Driven wheel for a 150 g combat robot; two are needed a year. Distances are outward from the side plate's outer face, in mm.

- Gearmotor shaft: 3 in diameter, 2.5 over its flat, ending at 6.4. Peak torque 0.05 N m.
- Two gearbox screw heads, 3.2 in diameter, stand 1.3 out of the plate, 4.5 either side of the shaft. Four more screw heads, 3.8 in diameter, stand 2 out, two of them 10.6 from the shaft's axis and two 18. The wheel must clear them all.
- Tyre: an O-ring, 30 inside and 2 thick, to run at 36 outside diameter with its middle plane at 5.5, in line with the front tyre.
- Nothing beyond 8.5.
- The wheel must come off for repair and must not work loose when the robot is thrown and falls half a metre.
- The robot is at its weight limit.

The wheel must sit at one depth on a plain D shaft, so its bore is blind. The 1.1 mm floor stops on the shaft's end, which puts the tyre at 5.5 and leaves 0.8 mm over the gearbox screws. The disc passes the other four heads by 1.5 mm. A 2 mm hole in the floor lets a pin push the wheel off.

The 3.15 D bore takes the torque. An M2 set screw bears on the flat, in a steel nut captive in the 13 mm hub, because a thread in plastic would strip. A locking compound that is safe on ABS keeps the screw from working loose. Its key passes through the edge of the tyre groove, so the tyre goes on last.

The disc is 33.8 in diameter and 4 thick, with a 90 degree groove that stretches the O-ring. Between 0.6 mm faces it is hollow, in cells with 0.9 mm ribs, which saves about 1.5 g. It stays solid round the screw and nut.

It is printed in ABS on its outer face. The bore and the nut's slot stand upright, and the cells' roofs are short enough to bridge.

The part in FreeCAD (millimetres):

```python
"""Rear wheel. Its blind D bore slides on the 3 mm shaft of an N20 gearmotor up to its floor; a set screw in a captive nut bears on the flat.
z = 0 is the wheel's outer face, 7.5 out from the side plate, and z points toward the plate. HALF_GAP (to the gearbox's face) and WHEEL_FACE
are counted from the robot's middle, where the plate's outer face lies at 42.1."""

import math
import FreeCAD as App
import Part
from FreeCAD import Vector

AXLE_Z = 18
M2_PRINTED = 2.3
LEAD_IN = 0.3
M2_NUT_T = 1.6
NUT_PLAY = 0.2
NUT_SLOT = 4.05  # narrower than the nut's corners, however the print falls
HALF_GAP = 40.5
CORD = 2
GROOVE_BITE = 0.05  # the stretched cord flattens on the flanks
TYRE_PITCH_R = AXLE_Z - CORD / 2
DISC_R, DISC_T = 16.9, 4
WHEEL_FACE = 49.6
DISC_EDGE = 0.4
CELL_COUNT, CELL_RIB, CELL_SKIN, CELL_R = 10, 0.9, 0.6, 15.2  # closed cells between the disc's two faces
REAR_CELLS_FROM = 4
REAR_HUB_D = 13
REAR_WHEEL_L = 5.4
PUSH_HOLE_D = 2  # in the floor of the rear wheel's bore
N20_SHAFT_D = 3
N20_FLAT = 2.5
N20_SHAFT_L = 8  # as cut, from the gearbox's face: it sets the rear wheel in line with the front one
FLAT_R = N20_FLAT - N20_SHAFT_D / 2
D_BORE_PLAY = 0.15
D_BORE_FLOOR = WHEEL_FACE - HALF_GAP - N20_SHAFT_L  # stops on the shaft's end, 0.8 clear of the gearbox screws
SET_SCREW_Z = 3
SET_NUT_R = 3


def cord_groove(pitch_r, rim_r, z):
    """Corners (r, z) of a 90 degree groove with a flat root, in which the cord's middle lies at pitch_r."""
    apex, root = pitch_r - (CORD / 2 - GROOVE_BITE) * math.sqrt(2), pitch_r - CORD / 2
    return [(rim_r, z - rim_r + apex), (root, z - root + apex), (root, z + root - apex), (rim_r, z + rim_r - apex)]


def half_section(*points):
    """The face to revolve about z, from its corners (r, z)."""
    corners = [Vector(0, r, z) for r, z in points]
    return Part.Face(Part.makePolygon(corners + corners[:1]))


def wheel_blank(hub_d, length):
    """Grooved disc with its hub; z = 0 is the outer face."""
    section = half_section((0, 0), (DISC_R - DISC_EDGE, 0), (DISC_R, DISC_EDGE), *cord_groove(TYRE_PITCH_R, DISC_R, DISC_T / 2), (DISC_R, DISC_T - DISC_EDGE),
                           (DISC_R - DISC_EDGE, DISC_T), (hub_d / 2 + 1, DISC_T), (hub_d / 2, DISC_T + 1), (hub_d / 2, length), (0, length))
    return section.revolve(Vector(0, 0, 0), Vector(0, 0, 1), 360)


def wheel_cells(inner_r, *blocks):
    """The cells between a disc's faces, each short enough to be bridged; blocks (wide, long) stay solid from the axis along +y"""
    cells = Part.makeCylinder(CELL_R, DISC_T - 2 * CELL_SKIN, Vector(0, 0, CELL_SKIN))
    cells = cells.cut(Part.makeCylinder(inner_r, DISC_T))
    # the seams of the round walls lie in the rib along +y
    cells = cells.rotated(Vector(0, 0, 0), Vector(0, 0, 1), 90)
    rib = Part.makeBox(DISC_R, CELL_RIB, DISC_T, Vector(0, -CELL_RIB / 2, 0))
    for i in range(CELL_COUNT):
        cells = cells.cut(rib.rotated(Vector(0, 0, 0), Vector(0, 0, 1), 90 + i * 360 / CELL_COUNT))
    for wide, long in blocks:
        cells = cells.cut(Part.makeBox(wide, long, DISC_T, Vector(-wide / 2, 0, 0)))
    return cells


wheel, bore = wheel_blank(REAR_HUB_D, REAR_WHEEL_L), (N20_SHAFT_D + D_BORE_PLAY) / 2
cells = wheel_cells(REAR_CELLS_FROM, (M2_PRINTED + 2 * CELL_RIB, DISC_R), (NUT_SLOT + 4 * CELL_RIB, REAR_HUB_D / 2))

# the D bore, with its flat toward +y
flat_y = FLAT_R + D_BORE_PLAY / 2
flat_x = math.sqrt(bore ** 2 - flat_y ** 2)
flat_start = Vector(-flat_x, flat_y, D_BORE_FLOOR)
flat_end = Vector(flat_x, flat_y, D_BORE_FLOOR)
d_profile = Part.Wire([
    Part.LineSegment(flat_start, flat_end).toShape(),
    Part.Arc(flat_end, Vector(0, -bore, D_BORE_FLOOR), flat_start).toShape(),
])
wheel = wheel.cut(Part.Face(d_profile).extrude(Vector(0, 0, REAR_WHEEL_L)))
mouth = [e for e in wheel.Edges if abs(e.CenterOfMass.z - REAR_WHEEL_L) < 1e-4 and e.BoundBox.XMax < 2 * bore]
wheel = wheel.makeChamfer(LEAD_IN, mouth)
wheel = wheel.cut(Part.makeCylinder(PUSH_HOLE_D / 2, REAR_WHEEL_L))

# the screw's hole, which runs out to the tyre's groove for its key, and the nut's slot
wheel = wheel.cut(Part.makeCylinder(M2_PRINTED / 2, 2 * DISC_R, Vector(0, 0, SET_SCREW_Z), Vector(0, 1, 0)))
wheel = wheel.cut(Part.makeBox(M2_PRINTED, DISC_R, REAR_WHEEL_L, Vector(-M2_PRINTED / 2, REAR_HUB_D / 2, SET_SCREW_Z)))
nut_y = SET_NUT_R - NUT_PLAY
nut_side_z = SET_SCREW_Z - NUT_SLOT / 2 * math.tan(math.radians(30))
nut_tip_z = SET_SCREW_Z - NUT_SLOT / 2 / math.cos(math.radians(30))
slot_top_z = SET_SCREW_Z + REAR_WHEEL_L
nut_slot = Part.Face(Part.makePolygon([
    Vector(-NUT_SLOT / 2, nut_y, slot_top_z),
    Vector(-NUT_SLOT / 2, nut_y, nut_side_z),
    Vector(0, nut_y, nut_tip_z),
    Vector(NUT_SLOT / 2, nut_y, nut_side_z),
    Vector(NUT_SLOT / 2, nut_y, slot_top_z),
    Vector(-NUT_SLOT / 2, nut_y, slot_top_z),
]))
wheel = wheel.cut(nut_slot.extrude(Vector(0, M2_NUT_T + NUT_PLAY, 0)))

result = wheel.cut(cells)
Part.show(result)
```
